The open end of a small air cylinder needs a closure that can be taken out for service. Depths are from the cylinder's rear face.

1. The cylinder offers an M22 × 0.75 thread, 5.6 mm deep, then a smooth Ø20.5 H7 bore from 6.8 to 14.2 mm.
2. Air enters through a Ø2 hole in the side wall at 13 mm and must reach the whole back of the piston.
3. The piston, Ø19.92, comes back under a light spring and must rest with its rear face at 13 mm.
4. Pressure is 6 bar, without leaks to the rear.
5. The cylinder is 24 mm square outside, and the closure should stay within that outline. Behind it there is room for a hand tool.
6. 360 a year, used indoors among copper dust.

At 6 bar the air pushes the cap out with 0.6 × π/4 × 20.5² = 198 N, little for an M22 thread. So 6061-T6 is enough, turned, grooved and threaded in one chucking and then anodised.

The Ø23 flange bears on the cylinder's rear face and sets the depth. A relief groove behind it lets the thread run out. The Ø20.42 spigot carries an 18 × 1.5 O-ring in a groove with an 18.1 mm root. The gap is 1.2 mm, so the cord is squeezed by 20 %.

The spigot stops at 11 mm, and a Ø8 nose goes on to 13 mm, where the piston rests. The ring-shaped space round the nose joins the air hole to the piston's back.

A Ø3 hole in the rim takes a pin spanner.

The part in build123d (millimetres):

```python
"""Rear cap."""

from typing import NamedTuple
from build123d import *

NY = (0, -1, 0)
ON_BASE = (Align.CENTER, Align.CENTER, Align.MIN)
PITCH = {2: 0.4, 3: 0.5, 4: 0.7, 5: 0.8, 6: 1}  # ISO coarse threads
LEAD = 0.5  # lead-in chamfer of bores and spigots


class Holes(NamedTuple):
    """A set of equal holes."""
    into: tuple  # the way in
    at: list  # their mouths
    d: float  # diameter; of a thread, the major one
    depth: float
    thread: float = 0  # tapped length
    steps: tuple = ()  # (diameter, depth) of wider steps, widest first
    through: bool = False
    fit: bool = False  # reamed or bored to H7
    flat: bool = False  # flat bottom
    lead: float = 0  # chamfer or countersink at the mouth
    fine: float = 0  # pitch of a fine thread

    @property
    def pitch(self):
        return self.fine or PITCH[self.d]

    @property
    def core(self):
        return round(self.d - self.pitch, 2) if self.thread else self.d


CAP_D = 23
CAP_L = 10
CAP_THREAD = 22
CAP_SEAT_D = 20.5
PISTON_Y = 13
CAP_GROOVE = (18.1, 7.5, 9.5)
CAP_RELIEF = (20.8, 0, 1.6)
CAP_THREAD_END, CAP_SPIGOT_END, CAP_NOSE_D = 5.2, 11, 8
CAP_SPIGOT_R = (CAP_SEAT_D - 0.08) / 2
CAP_OUTSIDE = [(CAP_D / 2 - 0.3, -CAP_L), (CAP_D / 2, 0.3 - CAP_L), (CAP_D / 2, 0), (CAP_THREAD / 2, 0),
               (CAP_THREAD / 2, CAP_THREAD_END - LEAD), (CAP_SPIGOT_R, CAP_THREAD_END), (CAP_SPIGOT_R, CAP_SPIGOT_END - LEAD),
               (CAP_SPIGOT_R - LEAD, CAP_SPIGOT_END), (CAP_NOSE_D / 2, CAP_SPIGOT_END), (CAP_NOSE_D / 2, PISTON_Y)]
CAP_HOLE = Holes(NY, [(0, CAP_D / 2, -CAP_L / 2)], 3, 4)  # for a pin spanner


def drill(*sets):
    for holes in sets:
        with Locations(*[Plane(at, z_dir=holes.into) for at in holes.at]):
            for d, depth in (*holes.steps, (holes.d, holes.thread), (holes.core, holes.depth)):
                if depth:
                    Cylinder(d / 2, depth, align=ON_BASE, mode=Mode.SUBTRACT)
            if holes.lead:
                Cone(holes.d / 2 + holes.lead, holes.d / 2, holes.lead, align=ON_BASE, mode=Mode.SUBTRACT)


def half_section(points):
    with BuildSketch(Plane.XZ) as section:
        Polygon(*points, align=None)
    return section.sketch


def solid_section(outside):
    return half_section([(0, outside[0][1]), *outside, (0, outside[-1][1])])


def ring_section(bore, outside, z0, z1):
    return half_section([(bore / 2, z0), (outside / 2, z0), (outside / 2, z1), (bore / 2, z1)])


def groove(root, z0, z1):
    revolve(ring_section(root, 2 * root, z0, z1), Axis.Z, mode=Mode.SUBTRACT)


with BuildPart() as part:
    revolve(solid_section(CAP_OUTSIDE), Axis.Z)
    groove(*CAP_GROOVE)
    groove(*CAP_RELIEF)
    drill(CAP_HOLE)

result = part.part
```
